A corkscrew's handle and lifting rack turn a steel worm into the cork and are then raised by two toothed levers. Heights are from the top end of the worm's 3 mm wire, which is flattened to 5.9 × 1.2 mm over its last 2.5 mm and returns to round over the next 3.6 mm. The rack slides and turns in a 10.9 mm bore; lever teeth, 2.2 mm wide at the tip, reach to 3.1 mm from the axis, centred at 3.1 mm and every 6.6 mm above, and a stop cone in an 11.7 mm mouth must meet the part at 51 mm; it carries 400 N (600 N in misuse) and 1 N m from wet fingers, should also lift 32 mm crown caps, and is needed 200,000 times a year in bright metal.

The rack must turn while the levers hold it, so its teeth are full rings: seven of them, 10.6 mm across, 3 mm thick and 6.6 mm apart. They have 0.3 mm of play in the bore. The core is 5.4 mm, which clears the tooth tips by 0.4 mm; 600 N on it is only 26 MPa.

I die-cast it in zinc round the worm and chrome both together. A collar 6 mm long encloses the flattened wire, which then can't turn or pull out, and no pin is needed. Ring faces taper 4° so that they leave the two die halves.

Above the rings, an 11.4 mm neck meets the stop. A pocket in its back keeps the zinc under 6 mm thick, against sink marks. The loop is 43 mm wide, so 1 N m takes about 23 N on each side. Its lower edge thins to a lip for cap skirts, and its top bar rests on the cap.

The part in FreeCAD (millimetres):

```python
"""Stem. Origin on the axis, at the lower end of the boss, z up; the top end of the wire is at z = 13.

stem_z, shank_end and shank_top are heights above the worm's point.
"""

import FreeCAD as App
import Part
from FreeCAD import Vector
from math import pi, radians, sin, tan

length = 165
inside_r = 0.4  # rounds the outer edge at the boss's lower end
ring_pitch = 6.6
bore_d = 10.9
stem_play = 0.3
stem_z = 60
core_d, core_foot = 5.4, 1
ring_d, ring_t, ring_draft, ring_edge = bore_d - stem_play, 3, 4, 1.2
top_ring = 59
rings = 7
collar_bottom = 8.3  # the collar guides like a ring, and reaches up to where an eighth would end
neck_d, neck_bottom, neck_chamfer = 11.4, top_ring + ring_pitch - ring_t / 2, 0.4
flat_start, lip_top, lip_w, lip_h = 66.7, 81.2, 23, 5
lip_t = 1.2
pocket_z, pocket_l, pocket_w, pocket_depth = 70.2, 9, 6, 5.6
loop_rows = [(3.2, 73, 2.7, 77, 4.6), (9.8, 74.9, 7.5, 78.5, 5.2), (14.8, 79.8, 11.2, 82.5, 5.2), (18.7, 86.2, 13.6, 87.7, 5),
             (21.5, 93.4, 14.4, 92.4, 4.8), (19.6, 98.6, 13.5, 96.4, 4.7), (14.2, 102.2, 10.9, 99.5, 4.8), (7.3, 104.3, 6, 101.8, 5),
             (0, length - stem_z, 0, 102.5, 5)]
wire_d = 3
shank_end = 44.5
shank_top, tang_l = 73, 2.5
tang_w, tang_t, tang_run = 1.96 * wire_d, 0.4 * wire_d, 1.2 * wire_d


def rounded_wire(corners):
    """A closed wire around the corners, each given as a point and the radius that rounds it."""
    bends = []
    for i, (corner, r) in enumerate(corners):
        if r == 0:
            bends.append([corner])
            continue
        back = (corners[i - 1][0] - corner).normalize()
        ahead = (corners[(i + 1) % len(corners)][0] - corner).normalize()
        half_angle = back.getAngle(ahead) / 2
        reach = r / tan(half_angle)
        middle = corner + (back + ahead).normalize() * (r / sin(half_angle) - r)
        bends.append([corner + back * reach, middle, corner + ahead * reach])

    edges = []
    for i, bend in enumerate(bends):
        edges.append(Part.LineSegment(bends[i - 1][-1], bend[0]).toShape())
        if len(bend) == 3:
            edges.append(Part.Arc(*bend).toShape())
    return Part.Wire(edges)


def loop_section(outer_x, outer_z, inner_x, inner_z, t):
    """Half an ellipse across the bar of the loop, on one side of the parting."""
    outer, inner = Vector(outer_x, 0, outer_z), Vector(inner_x, 0, inner_z)
    center = (outer + inner) * 0.5
    side = center + Vector(0, t / 2, 0)
    # an ellipse starts on its longer axis
    if (outer - inner).Length >= t:
        arc = Part.ArcOfEllipse(Part.Ellipse(outer, side, center), 0, pi)
    else:
        arc = Part.ArcOfEllipse(Part.Ellipse(side, inner, center), -pi / 2, pi / 2)
    return Part.Wire([arc.toShape(), Part.LineSegment(inner, outer).toShape()])


def neck_pocket():
    # A round-bottomed hollow in the back keeps the neck under 6 thick, so that its front doesn't sink
    slope = tan(radians(7))
    mouth, floor = neck_d / 2 + 1, neck_d / 2 - pocket_depth  # the mouth stands 1 clear of the neck
    mouth_r, floor_r = pocket_w / 2 + slope, pocket_w / 2 - pocket_depth * slope
    half = Part.Face(rounded_wire([
        (Vector(0, mouth, 0), 0),
        (Vector(0, floor, 0), 0),
        (Vector(floor_r, floor, 0), 2),
        (Vector(mouth_r, mouth, 0), 0),
    ]))
    up = Vector(0, 0, (pocket_l - pocket_w) / 2)
    end = half.revolve(Vector(0, 0, 0), Vector(0, -1, 0), 180).translated(up)
    side = half.translated(-up).extrude(up * 2)
    pocket = end.multiFuse([
        side,
        end.rotated(Vector(0, 0, 0), Vector(0, 1, 0), 180),
        side.rotated(Vector(0, 0, 0), Vector(0, 1, 0), 180),
    ]).removeSplitter()
    return pocket.translated(Vector(0, 0, pocket_z))


def stem_body():
    """The stem, without the worm's room."""
    flare = (ring_d - core_d) / 2 * tan(radians(ring_draft))
    collar_top = top_ring - rings * ring_pitch + ring_t / 2
    levels = [top_ring - k * ring_pitch for k in reversed(range(rings))]

    # boss and core, with the collar, the rings and the neck on it
    corners = [(0, 0, 0), (core_d / 2, 0, inside_r)]
    for low, high in [(collar_bottom, collar_top), *[(z - ring_t / 2, z + ring_t / 2) for z in levels]]:
        corners += [(core_d / 2, low - flare, core_foot), (ring_d / 2, low, ring_edge),
                    (ring_d / 2, high, ring_edge), (core_d / 2, high + flare, core_foot)]
    corners += [(core_d / 2, neck_bottom - flare, core_foot), (neck_d / 2 - neck_chamfer, neck_bottom, 0),
                (neck_d / 2, neck_bottom + neck_chamfer, 0), (neck_d / 2, lip_top, 0), (0, lip_top, 0)]
    rack = Part.Face(rounded_wire([(Vector(x, 0, z), r) for x, z, r in corners]))
    body = rack.revolve(Vector(0, 0, 0), Vector(0, 0, 1), 360)

    # lip for crown caps of 32 across; two flats slant from the neck up to its edge
    outline = [(-lip_w / 2, lip_top), (-neck_d / 2 - 1, lip_top - lip_h), (neck_d / 2 + 1, lip_top - lip_h), (lip_w / 2, lip_top)]
    lip = Part.Face(Part.makePolygon([Vector(x, -neck_d / 4, z) for x, z in outline + outline[:1]]))
    lip = lip.extrude(Vector(0, neck_d / 2, 0))
    side = [(0, lip_top - 0.05), (lip_t / 2, lip_top - 0.15), (neck_d / 2 + 0.1, flat_start - 0.3), (neck_d, flat_start), (neck_d, lip_top + 1)]
    outline = side + [(-y, z) for y, z in side[::-1]]
    flats = Part.Face(Part.makePolygon([Vector(-lip_w, y, z) for y, z in outline[:-1] + outline[:1]]))
    flats = flats.extrude(Vector(2 * lip_w, 0, 0))
    body = body.fuse(lip).cut(flats).cut(neck_pocket())

    # loop
    rows = loop_rows + [(-ox, oz, -ix, iz, t) for ox, oz, ix, iz, t in loop_rows[-2::-1]]
    half = Part.makeLoft([loop_section(*row) for row in rows], True, False, False, 8)
    return body.multiFuse([half, half.mirror(Vector(0, 0, 0), Vector(0, 1, 0))])


def rounded_rectangle(w, t, r, z):
    return rounded_wire([(Vector(x, y, z), r) for x, y in ((-w / 2, -t / 2), (w / 2, -t / 2), (w / 2, t / 2), (-w / 2, t / 2))])


def worm_shank():
    """The straight wire. Its flattened tang is cast into the stem's collar, against pull and twist."""
    round_end = shank_top - tang_l - tang_run
    root = rounded_rectangle(wire_d - 0.04, wire_d - 0.04, wire_d / 2 - 0.05, round_end)
    tang = rounded_rectangle(tang_w, tang_t, 0.05, shank_top - tang_l)
    run = Part.makeLoft([root, tang], True)
    flat = Part.Face(tang).extrude(Vector(0, 0, tang_l))
    wire = Part.makeCylinder(wire_d / 2, round_end - shank_end, Vector(0, 0, shank_end))
    return run.multiFuse([flat, wire])


result = stem_body().cut(worm_shank().translated(Vector(0, 0, -stem_z))).removeSplitter()
Part.show(result)
```
